This lid closes the equipment bay on top of a small mapping drone and is opened before every flight. 300 are needed a year.

Datum: x forward, y to the left, z up; the opening's centre is x 502, y 0.
- The body has a round-ended recess, 388.8 x 120.8 mm and 3.5 mm deep, with a 5 mm ledge round it.
- The outside continues the body's skin: about z 64 at the tail (x 308), 104 at the middle, 70 at the nose.
- Nose: carries a separate tongue 28 mm wide, top face at z 55, which hooks under the ledge.
- Tail: two body magnets, 8 mm across, faces at z 58, at x 336, y ±24. A 12 mm wide pull tab sticks on between them. The body's shelf round the magnets is level with their faces and ends at x 346. Behind the lid the tab comes up through a notch in the ledge, 16 mm wide, from x 304.5 to 315.5 and also down to z 58.
- Leads below reach z 47.
- Suction at 25 m/s: about 17 N, spread out.
- The bay must breathe. Sun, dust and rough hands.

A lid this long must be light, yet not bow out of a recess only 3.5 mm deep. I mould it in bead foam, which gives the curved skin in one step.

- The skin is 3.5 mm, so it lies flush on the ledge.
- Two lengthwise beams at y ±46 reach down to z 60, and four cross ribs to z 66. I estimate a bow under 2 mm at 25 m/s, still to be tested. Everything stays well above the leads.
- The tail is solid foam, because the tab pulls there. Its underside lies at z 58.6, so the tab has room under it.
- Two bosses come down to z 58 with pockets for 8 x 3 mm magnets, which meet the body's face to face.
- At the nose a flat pad at z 55 takes the glued tongue.
- Three 5 mm holes, 75 mm apart, vent the bay.

The model, in CadQuery:

```python
"""Hatch."""

import math
import cadquery as cq

JOINT_Y, TIP_Y, TAIL_X = 212, 750, 8
ROOT_NOSE_X, TIP_NOSE_X = 580, 86
CENTRE_EDGE_X, ROOT_EDGE_X, TIP_EDGE_X = -95, -24.5, -154  # where the section would run out
EDGE_T = 3  # blunt trailing edge, so that the mould fills
FOIL = {1: (19, 33, 10, 21, 2), -1: (10, 5, 10, 10, 7)}  # reflexed section, upper and lower shape weights in % of the chord
NOSE_X = (791, 789, 780, 755, 722, 691, 665, 641, 619, 599, 580)
POD_HEIGHT = {1: (0, 1, 5, 10, 16, 28, 33, 20, 1, 0, 0), -1: (0, 7, 16, 27, 37, 40, 42, 44, 27, 2, 0)}
POD_SPREAD = {1: (100, 83, 52, 32, 21, 13, 7, 2, 0, 0, 0), -1: (100, 99, 94, 80, 54, 24, 7, 1, 0, 0, 0)}
FAIRING_HEIGHT, FAIRING_L, FAIRING_HALF, FAIRING_TAPER = (30, 24, 14, 4, 0, 0, 0), 126, 82, 0.3
BODY_STATIONS = range(-216, 217, 12)
WALL = 3.5
WEB = 3.5
DRAFT = 1
GLUE = 0.1
ROOM_INSET = 20
HATCH_X = 502
HATCH_L = 388
HATCH_W = 120
VENT_X, VENT_PITCH, VENT_D = 533, 75, 5
LEDGE_W = 5
MAGNET_AT = (336, 24, 58)
MAGNET_D = 8
MAGNET_T = 3
SHELF_X = 346
TONGUE_X, TONGUE_W, TONGUE_Z = (670, 688), 28, 55
HATCH_RIB_X, HATCH_RIB_Y, HATCH_RIB_Z, CROSS_RIB_Z = (420, 495, 570, 648), 46, 60, 66
TAB_W = 12
TAB_Z = 58.6
SIDES = (1, -1)
HATCH_TAIL_X = HATCH_X - HATCH_L / 2


def fair(values, u, even=False):
    """A cubic B-spline over evenly spaced control values, at u from 0 to 1; an even one starts level."""
    v = [values[1] if even else 2 * values[0] - values[1], *values, 2 * values[-1] - values[-2]]
    u = min(max(u, 0), 1) * (len(values) - 1)
    k = min(int(u), len(values) - 2)
    t = u - k
    return (v[k] * (1 - t) ** 3 + v[k + 1] * (3 * t**3 - 6 * t * t + 4) + v[k + 2] * (3 * t * (1 + t - t * t) + 1) + v[k + 3] * t**3) / 6


def nose_x(y):
    if abs(y) < JOINT_Y:
        return fair(NOSE_X, abs(y) / JOINT_Y, even=True)
    return ROOT_NOSE_X + (TIP_NOSE_X - ROOT_NOSE_X) * (abs(y) - JOINT_Y) / (TIP_Y - JOINT_Y)


def edge_x(y):
    if abs(y) < JOINT_Y:
        return fair([CENTRE_EDGE_X + (ROOT_EDGE_X - CENTRE_EDGE_X) * k / 5 for k in range(6)], abs(y) / JOINT_Y, even=True)
    return ROOT_EDGE_X + (TIP_EDGE_X - ROOT_EDGE_X) * (abs(y) - JOINT_Y) / (TIP_Y - JOINT_Y)


def skin_z(x, y, side=1):
    """Height of the upper (1) or lower (-1) skin: wing section, pod and tail fairing."""
    chord = nose_x(y) - edge_x(y)
    s = min(max((nose_x(y) - x) / chord, 0), 1)
    weight = sum(w * math.comb(4, k) * s**k * (1 - s) ** (4 - k) for k, w in enumerate(FOIL[side]))
    wing = chord * math.sqrt(s) * (1 - s) * weight / 100 + s * EDGE_T / 2
    pod = fair(POD_HEIGHT[side], math.sqrt(s)) * fair(POD_SPREAD[side], abs(y) / JOINT_Y, even=True) / 100
    across = min(abs(y) / (FAIRING_HALF - FAIRING_TAPER * min(x - TAIL_X, FAIRING_L)), 1)
    fairing = fair(FAIRING_HEIGHT, (x - TAIL_X) / FAIRING_L) * math.cos(across * math.pi / 2) ** 2
    return side * (wing + pod + fairing)


def inner_z(x, y, depth):
    """Height of the surface that lies depth under the upper skin."""
    slopes = [(skin_z(x + dx, y + dy) - skin_z(x - dx, y - dy)) / 6 for dx, dy in ((3, 0), (0, 3))]
    return skin_z(x, y) - depth * math.hypot(1, *slopes)


def stations(front, back, count=22):
    """Places along a chord, closest at its ends."""
    turn = 0.88 * math.pi
    return [front + (back - front) * (1 - math.cos(turn * k / count)) / (1 - math.cos(turn)) for k in range(count + 1)]


def closed_section(points, corners=()):
    """A spline through the points, closed by straight lines over the corners."""
    points = [cq.Vector(*p) for p in points]
    ends = [points[-1], *[cq.Vector(*c) for c in corners], points[0]]
    spline = cq.Edge.makeSpline(points, parameters=list(range(len(points))))
    return cq.Wire.assembleEdges([spline, *[cq.Edge.makeLine(a, b) for a, b in zip(ends, ends[1:])]])


def section(y, back):
    xs = stations(nose_x(y), back)
    return closed_section([(x, y, skin_z(x, y)) for x in xs[::-1]] + [(x, y, skin_z(x, y, -1)) for x in xs[1:]])


def room_section(y, back, lean=0.5):
    xs = stations(nose_x(y) + 4 - ROOM_INSET, back)[2:]
    points = [(x, y, inner_z(x, y, WALL)) for x in xs]
    return closed_section(points, [(xs[-1] - lean, y, -2 * WALL), (xs[0] + lean, y, -2 * WALL)])


def block(x0, x1, y0, y1, z0, z1):
    return cq.Workplane("XY").box(x1 - x0, y1 - y0, z1 - z0, centered=False).translate((x0, y0, z0))


def web(x0, x1, y0, y1, start):
    """A drafted web that grows from z = start up into the skin."""
    height = 110
    grow = height * math.tan(math.radians(DRAFT))
    return (
        cq.Workplane("XY", origin=((x0 + x1) / 2, (y0 + y1) / 2, start))
        .rect(x1 - x0, y1 - y0)
        .workplane(offset=height)
        .rect(x1 - x0 + 2 * grow, y1 - y0 + 2 * grow)
        .loft(ruled=True)
    )


def hatch_prism(grow, z0=40):
    return cq.Workplane("XY", origin=(HATCH_X, 0, z0)).slot2D(HATCH_L + 2 * grow, HATCH_W + 2 * grow).extrude(100)


def hatch_ribs():
    """Two beams and their cross ribs, which keep the hatch from bowing in the suction over the hump."""
    half, reach = WEB / 2, HATCH_RIB_Y + WEB / 2
    ribs = [web(SHELF_X - 2, HATCH_RIB_X[-1] + half, s * HATCH_RIB_Y - half, s * HATCH_RIB_Y + half, HATCH_RIB_Z) for s in SIDES]
    ribs += [web(x - WEB, x, 1 - reach, reach - 1, CROSS_RIB_Z) for x in HATCH_RIB_X]
    return ribs + [web(HATCH_RIB_X[-1] - half, TONGUE_X[0] + 2, -half, half, CROSS_RIB_Z)]


def make_hatch():
    magnets = cq.Workplane("XY", origin=(0, 0, MAGNET_AT[2])).pushPoints([(MAGNET_AT[0], s * MAGNET_AT[1]) for s in SIDES])
    tail = (
        hatch_prism(-LEDGE_W - 1, z0=TAB_Z)
        .cut(block(SHELF_X + 2, 900, -80, 80, 0, 200))
        .union(block(HATCH_TAIL_X - 1, SHELF_X, -TAB_W / 2 - 1, TAB_W / 2 + 1, TAB_Z, 100))
    )

    room = cq.Solid.makeLoft([room_section(y, TAIL_X + 6) for y in BODY_STATIONS])
    hollow = (
        cq.Workplane(obj=room)
        .cut(magnets.circle((MAGNET_D + 8) / 2).extrude(100 - MAGNET_AT[2]))
        .cut(block(*TONGUE_X, -TONGUE_W / 2, TONGUE_W / 2, TONGUE_Z, 100))
        .cut(tail)
    )
    for rib in hatch_ribs():
        hollow = hollow.cut(rib)

    vents = (
        cq.Workplane("XY", origin=(VENT_X, 0, MAGNET_AT[2]))
        .rarray(VENT_PITCH, 1, 3, 1)
        .circle(VENT_D / 2)
        .extrude(60)
    )
    body = cq.Solid.makeLoft([section(y, TAIL_X - 4) for y in BODY_STATIONS])
    return (
        cq.Workplane(obj=body)
        .intersect(hatch_prism(0))
        .cut(hollow)
        .cut(magnets.circle((MAGNET_D + GLUE) / 2).extrude(MAGNET_T))
        .cut(vents)
    )


result = make_hatch()
```
